Drive air at up to 7 bar goes from a pump's air valve to one of its chambers through this line, twice per pump, 600 a year. Both ends sit in compression fittings for 6 mm tube, 12 mm deep. Take the tube's end in the valve's fitting as datum: the line leaves square to the valve's side, and its far end lies 55.5 mm outward and 80.6 mm across, pointing across, so the line turns through 90 degrees in one plane. The fitting's nut covers the first 12 mm, and the last 12 mm are inside the elbow's nut. The supply is throttled upstream by a 1.9 mm hole, which should remain the narrowest place. Acid fumes surround the line, no metal is allowed, and it is sprung into slack nuts at assembly.

Fumes and the ban on metal suggest PFA, which also bends when warm and keeps its shape. I use stock tube with 1 mm walls. Its 4 mm bore has 12.6 mm² against 2.8 mm² in the throttle, so the line does not limit the pump, and at 7 bar the wall carries only 0.7 x 4/2 = 1.4 MPa.

Both ends must be straight where the nuts grip, so the tube starts with 12 mm straight and ends with 14.5 mm. Between them the right angle is made in two bends: 36 degrees at 20 mm radius, then 54 degrees at about 77 mm. Together they land on the given end point, outward 12 + 11.8 + 31.7 = 55.5 mm. The cut length is about 112 mm. Forming it before assembly keeps side load off the plastic fittings, and the tube still flexes enough to spring into place.

The model, in OpenSCAD:

```openscad
// Drive tube.

$fn = 96;

AXIS_Z = 65;
SIDE = 41;
CHAMBER_END = 94;
DRIVE_R = 36;
VALVE_X = -79;
VALVE_Z = 74;
FITTING_X = -15;
DRIVE_Z = -12;
TUBE_D = 6;
TUBE_WALL = 1;
TUBE_IN = 12;
NUT_L = 15.5;
ELBOW_H = 14.5;
ELBOW_NUT_AT = 15.5;
STRAIGHT_NUT_AT = 8.5;
DRIVE_LINE = [AXIS_Z - DRIVE_R, DRIVE_Z, 20, 36];

BEND_FN = 180;  // facets in a full turn of a bend
eps = 0.01;
lap = 0.05;     // degrees by which a bend runs into its neighbours

// Reach of the line from a chamber's elbow to its fitting on the air valve.
function air_line(elbow_z, fitting_z) =
    norm([-VALVE_X - FITTING_X, VALVE_Z + fitting_z - elbow_z]);

// A tube leaves the air valve in a tight bend and sweeps on to the elbow: both bends, and the last straight.
tight = DRIVE_LINE[2];
angle = DRIVE_LINE[3];
across = sin(angle);
along = cos(angle);
wide = (CHAMBER_END + ELBOW_H - SIDE - STRAIGHT_NUT_AT - NUT_L - tight * across) / (1 - across);
last = air_line(DRIVE_LINE[0], DRIVE_LINE[1]) - ELBOW_NUT_AT - NUT_L + TUBE_IN
    - tight * (1 - along) - wide * along;

// A round bar along +x.
module straight(d, length) {
    rotate([90, 0, 90])
        linear_extrude(height = length)
            circle(d = d);
}

// A round bar that sets off along +x and turns left; children carry on from its end.
module bend(d, radius, turn) {
    translate([0, radius, 0])
        rotate(-90 - lap)
            rotate_extrude(angle = turn + 2 * lap, $fn = BEND_FN)
                translate([radius, 0])
                    circle(d = d, $fn = 96);
    translate([radius * sin(turn), radius * (1 - cos(turn)), 0])
        rotate(turn)
            children();
}

// The whole run as a solid bar, longer by extra at both ends.
module run(d, extra = 0) {
    translate([-extra, 0, 0])
        straight(d, TUBE_IN + extra);
    translate([TUBE_IN, 0, 0])
        bend(d, tight, angle)
            bend(d, wide, 90 - angle)
                straight(d, last + extra);
}

difference() {
    run(TUBE_D);
    run(TUBE_D - 2 * TUBE_WALL, eps);
}
```
